The drive base of a balancing toy robot needs its upper housing, which also carries the basket. Heights are from the wheel axle; x runs along it from the middle.
- Sits on a tub, 89 x 70 mm, at height 15.5. Keys 7.5 wide and 1.8 high stand mid-front and mid-rear on its rim. Four pegs at x ±20, 65.1 over their outer faces, rise inside the housing's walls to 17.5 and locate it front to rear.
- Drive parts 47.6 wide enter both ends, up to 43.5.
- Circuit board: top face at 38.1, parts up to 42.9, rear switch up to 45. Four 2.2 mm screws rise through it at (±25, ±18.5) to 44.4.
- The switch's 6.4 x 5.4 stem leaves the rear at x 13.5, height 41.55, and slides 4.
- On top: building-system holes at 10 mm pitch, 7.7 bore, mouth 8.4 x 0.6. Basket pins reach 9.3 deep at x ±10 and ±30 on the centre line, and bring 0.23 N m of pitching.
- The board's lights must show.
- At most 60 high; 30,000 a year.

The lights decide the material: a dark tinted polycarbonate lets them through without a separate window. It is injection moulded with 2 mm walls, and curves in from 70 mm deep at the rim to 48 at the top, at height 55.

Thirteen sockets open in the top. The seven on the centre line are 9.4 deep for the long basket pins, and the other six are 5.3. The bosses are 10.5 across at 10 pitch, so the middle row merges into one beam. The pitching moment is 230 / 4 = 58 N mm a pin, or about 10 N each way over 6 mm of depth.

Four posts land on the board and clamp it, and the screws bite 6.3 mm into them from below, so no head shows. The end openings are 48.3 wide and reach 43.8. The switch window is 11.8 x 6: stem plus travel, with 0.7 to spare at each end. Shallow grooves draw a circuit pattern on front and rear. They and the switch window lie across the mould's upright pull, so the mould needs a slide at the front and one at the rear.

The model, in build123d:

```python
"""Top cover."""

import functools
import math
from build123d import *

DRAFT = 0.5  # degrees, on the walls along the mould's pull; the key notches, the grooves and the switch window go without
LEAN, BORE_LEAN = math.tan(math.radians(DRAFT)), math.tan(math.radians(0.6))  # a peg hole has a little more
BOTH = (1, -1)
PITCH = 10
PLAY = 0.1  # beside and above each of the tub's keys; a socket's mouth also narrows by this much across
HOLE, HOLE_TOP, MOUTH, MOUTH_DEEP = 7.7, 7.82, 8.4, 0.6  # a bore at its waist and at its ends, and the recess at each mouth for the collar of a peg or pin
END_HOLE = 9.4  # depth of the middle sockets
WALL = 2
BASE_X, BASE_Y, BASE_CORNER = 44.5, 35, 4.5
BASE_RIM = 15.5
BASE_TOP = 55
COVER_BELLY, COVER_TOP_Y = (31.3, 35), 24
KEY_W, KEY_H = 7.5, 1.8
POD_Y = 24
POD_SEAMS = (21.5, 38)
CHEEK_H = 5.5
SOCKET_DEEP, SOCKET_WALL = 5.3, 1.4
SOCKETS = [*[(i * PITCH, 0, END_HOLE) for i in range(-3, 4)], *[(i * PITCH, s * PITCH, SOCKET_DEEP) for i in (-2, 0, 2) for s in BOTH]]  # x, y, depth
GROOVE_W, GROOVE_DEEP, NODE_R = 0.7, 0.3, 4.5
NODES = [(20, 41), (20, 50), (38.5, 41), (38.5, 30.5)]  # the circuit pattern that is sunk in the cover's front and rear: across, height
END_GROOVE, END_GROOVE_Z = (40.5, 2, 0.9), 35.5  # round each corner of the cover: where it starts, width, depth
TRACES = [[(4.3, 18.5), (4.3, 53.5)], [(0, 23.5), (4.3, 23.5)], [(4.3, 29.5), (16.2, 38.5)], [(24.4, 41.8), (34.4, 43)], [(26, 17.5), (26, 23.7), (42, 23.7)]]
SCREW_PILOT = 1.7
PILLAR = (25, 18.5)
COVER_POST_D = 6.2
BOARD_Z = 36.5
BOARD_T = 1.6
SWITCH_X = 13.5
SWITCH_BODY = (12.7, 8, 6.9)
SWITCH_TRAVEL = 4
KNOB = (6.4, 5.4, 11)
KNOB_OVERRUN = 0.7


def brick(x0, x1, y0, y1, z0, z1):
    return Solid.make_box(abs(x1 - x0), abs(y1 - y0), abs(z1 - z0), Plane((min(x0, x1), min(y0, y1), min(z0, z1))))


def cone(d, z0, z1, at=(0, 0), grow=-1):
    """A drafted round of diameter d at z0; grow, in drafts: -1 narrows toward z1, 1 widens, 0 is a cylinder."""
    plane = Plane((*at, z0), z_dir=(0, 0, z1 - z0))
    if not grow:
        return Solid.make_cylinder(d / 2, abs(z1 - z0), plane)
    return Solid.make_cone(d / 2, d / 2 + grow * LEAN * abs(z1 - z0), abs(z1 - z0), plane)


def rib(x, y, w, length, z0, z1, grow=-1):
    """A drafted block of w by length at z0."""
    with BuildPart() as block:
        with BuildSketch(Plane.XY.offset(z0)):
            with Locations((x, y)):
                Rectangle(w, length)
        extrude(amount=abs(z1 - z0), dir=(0, 0, z1 - z0), taper=-grow * DRAFT)
    return block.part


def turned(*points):
    """The round about Z whose outline runs through the (radius, z) points."""
    with BuildPart() as round_:
        with BuildSketch(Plane.XZ):
            Polygon(*points, align=None)
        revolve(axis=Axis.Z)
    return round_.part


def mirrored(half):
    return [*half, *[(-x, y) for x, y in half[::-1]]]


def outline(points):
    return Face(Wire.make_polygon([(*p, 0) for p in (points if area(points) > 0 else points[::-1])]))


def area(points):
    return sum(a[0] * b[1] - a[1] * b[0] for a, b in zip(points, [*points[1:], points[0]]))


def facing(origin, way):
    return Plane(origin, z_dir=way).location


def hole_outline(waist):
    """Outline (radius, depth) of a peg hole from its mouth to its waist."""
    top = max(HOLE_TOP / 2, HOLE / 2 + BORE_LEAN * (waist - MOUTH_DEEP))
    return [(0, 0), (MOUTH / 2, 0), ((MOUTH - PLAY) / 2, MOUTH_DEEP), (top, MOUTH_DEEP), (HOLE / 2, waist)]


@functools.cache
def socket(depth, waist=PITCH / 2):
    """A blind peg hole from its mouth at z = 0 inward along +Z; below its waist it is straight."""
    return turned(*hole_outline(waist), *[(HOLE / 2, depth)] * (depth > waist), (0, depth))


def row(count, step=PITCH):
    return [(i - (count - 1) / 2) * step for i in range(count)]


def both_sides(shape):
    return [shape, Rot(0, 0, 180) * shape]


def corners(place):
    return [(a * place[0], b * place[1]) for a in BOTH for b in BOTH]


@functools.cache
def cover_body(inset):
    """The blue dome, running on below its rim."""
    low, belly, top = Vector(BASE_Y, BASE_RIM), Vector(*COVER_BELLY), Vector(COVER_TOP_Y, BASE_TOP)
    arc = Edge.make_three_point_arc(low, belly, top)
    with BuildPart() as dome:
        with BuildSketch(Plane.YZ):
            with Locations(arc.arc_center):
                Circle(arc.radius - inset)
            with Locations(arc.arc_center * -1 + Vector(0, 2 * arc.arc_center.Y)):
                Circle(arc.radius - inset, mode=Mode.INTERSECT)
            add(outline(mirrored([(BASE_Y + 5, BASE_RIM - 3), (BASE_Y + 5, BASE_TOP - inset)])), mode=Mode.INTERSECT)
        extrude(amount=BASE_X + 2, both=True)
        for s in BOTH:
            split(bisect_by=Plane((s * (BASE_X - inset), 0, BASE_RIM), z_dir=(s, 0, LEAN)), keep=Keep.BOTTOM)
        fillet([e for e in dome.edges() if e.geom_type != GeomType.LINE], BASE_CORNER - inset)
    return dome.part


def cover_pattern():
    with BuildSketch() as pattern:
        for s in BOTH:
            with Locations(*[(s * x, z) for x, z in NODES]):
                Circle(NODE_R + GROOVE_W / 2)
                Circle(NODE_R - GROOVE_W / 2, mode=Mode.SUBTRACT)
        for s in BOTH:
            for trace_ in TRACES:
                for a, b in zip(trace_, trace_[1:]):
                    a, b = Vector(s * a[0], a[1]), Vector(s * b[0], b[1])
                    with Locations((a + b) / 2):
                        Rectangle((b - a).length + GROOVE_W, GROOVE_W, rotation=math.degrees(math.atan2((b - a).Y, (b - a).X)))
        add(outline(mirrored([(BASE_X - BASE_CORNER + 1.5, BASE_RIM), (BASE_X - BASE_CORNER + 1.5, BASE_TOP - 2)])), mode=Mode.INTERSECT)
    return pattern.sketch


SWITCH_Z = BOARD_Z + BOARD_T + SWITCH_BODY[2] / 2
POD_GATE = POD_SEAMS[1] + CHEEK_H + 0.3


def pod_gate():
    """The opening in the cover's end through which the drive parts enter."""
    return rib(BASE_X, 0, 7, 2 * (POD_Y + 0.15), POD_GATE, BASE_RIM - 1, 1)


def switch_window():
    w, h = (KNOB[0] + SWITCH_TRAVEL) / 2 + KNOB_OVERRUN, KNOB[1] / 2 + 0.3
    return brick(SWITCH_X - w, SWITCH_X + w, COVER_TOP_Y, BASE_Y, SWITCH_Z - h, SWITCH_Z + h)


def end_grooves(end):
    """Round the two corners at the front (-1) or the rear (1), as far as the end openings."""
    start, wide, deep = END_GROOVE
    with BuildPart() as grooves:
        add([brick(s * start, s * (BASE_X + 1), end * POD_Y, end * (BASE_Y + 2), END_GROOVE_Z - wide / 2, END_GROOVE_Z + wide / 2) for s in BOTH])
        add(cover_body(deep), mode=Mode.SUBTRACT)
    return grooves.part


with BuildPart() as grooves:
    extrude(Plane.XZ * cover_pattern(), BASE_Y + 2, both=True)
    add(cover_body(GROOVE_DEEP), mode=Mode.SUBTRACT)
with BuildPart() as inside:  # socket bosses, screw posts and wall ribs
    add([cone(HOLE + 2 * SOCKET_WALL, BASE_TOP - deep - SOCKET_WALL, BASE_TOP, (x, y), 1) for x, y, deep in SOCKETS])
    for x, y in corners(PILLAR):
        add([cone(COVER_POST_D, BOARD_Z + BOARD_T, BASE_TOP, (x, y), 1), rib(x, y / abs(y) * (PILLAR[1] + 8) / 2, SOCKET_WALL, PILLAR[1] - 8, BASE_TOP, BASE_TOP - SOCKET_DEEP)])
    add([rib(x, s * (BASE_Y - 2.2), 1.3, 3, BASE_RIM + 2.2, BASE_RIM + 20, 1) for x in row(8) for s in BOTH])
    add(cover_body(WALL / 2), mode=Mode.INTERSECT)
with BuildPart() as cover:
    add(cover_body(0))
    add([cover_body(WALL), grooves.part], mode=Mode.SUBTRACT)
    add([end_grooves(end) for end in BOTH], mode=Mode.SUBTRACT)
    split(bisect_by=Plane.XY.offset(BASE_RIM))
    add(inside.part)
    add([facing((x, y, BASE_TOP), (0, 0, -1)) * socket(deep, deep) for x, y, deep in SOCKETS], mode=Mode.SUBTRACT)
    add([cone(SCREW_PILOT + 0.2, BOARD_Z + BOARD_T, BASE_TOP - WALL - 1, at) for at in corners(PILLAR)], mode=Mode.SUBTRACT)
    add([*both_sides(pod_gate()), switch_window()], mode=Mode.SUBTRACT)
    add(both_sides(brick(-KEY_W / 2 - PLAY, KEY_W / 2 + PLAY, BASE_Y - 3, BASE_Y + 1, BASE_RIM - 1, BASE_RIM + KEY_H + PLAY)), mode=Mode.SUBTRACT)

result = cover.part
```
